Please design the upright that holds a right-angle reducer over its base plate. The datum is the reducer's shaft axis at its mounting face.

- Reducer: flange 90 mm square, spigot 60 mm in diameter and 6 mm long, four M6 threads at ±35 mm both ways. With its motor it weighs 8.6 kg.
- Base plate: its top is 94.6 mm below the axis. M6 screws come up through it at ±35 mm, 6 mm in front of the mounting face.
- Two props, 12 mm thick, stand behind at ±51 mm. Each has M6 threads 14 and 46 mm above the base plate.
- A belt pulley with flanges of 82 mm starts 20 mm in front of the mounting face. Nothing may touch it.

The belt pulls mostly upward with up to 3.1 kN, 38 mm in front of the mounting face. The reducer's torque peaks at 120 N m. Dry cabinet, 30 a year.

The pulley leaves 20 mm in front of the reducer, and the belt's pull wants a stiff plate that sits square on its base. I mill it from 12 mm 6061-T6, 114 mm wide, so that its edges end flush with the props' outer faces.

The 60 mm register is bored through and takes the belt's side load off the reducer's screws. Their heads are sunk 6.5 mm, which leaves 5.5 mm of metal under them and keeps the face clear behind the pulley. The screws into the props pass through plain holes at ±51 mm, outside the pulley's flanges.

The foot is tapped M6, 17 mm deep, in the middle of the edge, with 3 mm of wall on each side of the thread. The pull acts 38 mm in front of the face and tries to tip the plate. The props resist that, so the plate needs no ribs. The top corners are chamfered by 12 mm.

The part in CadQuery (millimetres):

```python
"""Motor bracket. The reducer's shaft runs through its origin; y is up."""

import math
import cadquery as cq

SIDES = (-1, 1)
PITCH = {3: 0.5, 4: 0.7, 5: 0.8, 6: 1, 8: 1.25, 10: 1.5, 12: 1.75, 16: 2}
CORE = {3: 2.5, 4: 3.3, 5: 4.2, 6: 5, 8: 6.8, 10: 8.5, 12: 10.2, 16: 14}
CLEAR = {3: 3.4, 4: 4.5, 5: 5.5, 6: 6.6, 8: 9, 10: 11}
COUNTERBORE = {3: 6.5, 4: 8, 5: 10, 6: 11, 8: 14}
LEAD_IN = 0.8  # chamfer at the mouth of a bored seat
FRAME_Z = 110
PROFILE_W = 40
SLOT_W = 8.2
CORE_AT = PROFILE_W / 2
FLOOR_T = 8
FLOOR_Z = FRAME_Z + 3 * CORE_AT - SLOT_W / 2 + FLOOR_T
BELT_PITCH = 8
PULLEY_TEETH = 30


def belt_span(length):
    return (length - PULLEY_TEETH * BELT_PITCH) / 2


LINE_X = -121
LINE_Z = 615
MAIN_X = 12
MAIN_BELT = 960
MAIN_Z = LINE_Z - math.sqrt(belt_span(MAIN_BELT) ** 2 - (MAIN_X - LINE_X) ** 2)
EDGE_SCREWS = (-35, 35)  # in the bracket's lower edge
BRACKET_T = 12
BRACKET_W = 114
BRACKET_ABOVE = 62
CHEEK_T = 12
CHEEK_SCREWS = ((35, 80), (14, 46))
CHEEK_X = [s * (BRACKET_W - CHEEK_T) / 2 for s in SIDES]
MOTOR_BASE = (146, 194, 12)
REDUCER_PILOT = 60
REDUCER_HOLES = [(x, y) for x in (-35, 35) for y in (-35, 35)]

drop = MAIN_Z - FLOOR_Z - MOTOR_BASE[2]
front = cq.Workplane("XY", origin=(0, 0, BRACKET_T))
lower_edge = cq.Workplane("XZ", origin=(0, -drop, BRACKET_T / 2))

bracket = (
    cq.Workplane("XY", origin=(0, -drop, 0))
    .box(BRACKET_W, drop + BRACKET_ABOVE, BRACKET_T, centered=(True, False, False))
    .edges("|Z and >Y")
    .chamfer(12)
)

# The reducer's bored seat, with the chamfer at its mouth
bracket = (
    bracket.copyWorkplane(front)
    .hole(REDUCER_PILOT)
    .faces("<Z")
    .edges("%CIRCLE")
    .chamfer(LEAD_IN)
)

# Through holes for the cheeks' screws and the reducer's cap screws
bracket = (
    bracket.copyWorkplane(front)
    .pushPoints([(x, y - drop) for x in CHEEK_X for y in CHEEK_SCREWS[1]])
    .hole(CLEAR[6])
    .copyWorkplane(front)
    .pushPoints(REDUCER_HOLES)
    .cboreHole(CLEAR[6], COUNTERBORE[6], 6.5)
)

# Tapped holes; a blind one is drilled three pitches deeper
bracket = (
    bracket.copyWorkplane(lower_edge)
    .pushPoints([(x, 0) for x in EDGE_SCREWS])
    .hole(CORE[6], 17 + 3 * PITCH[6])
    .copyWorkplane(lower_edge)
    .pushPoints([(x, 0) for x in EDGE_SCREWS])
    .hole(6, 17)
)

result = bracket
```
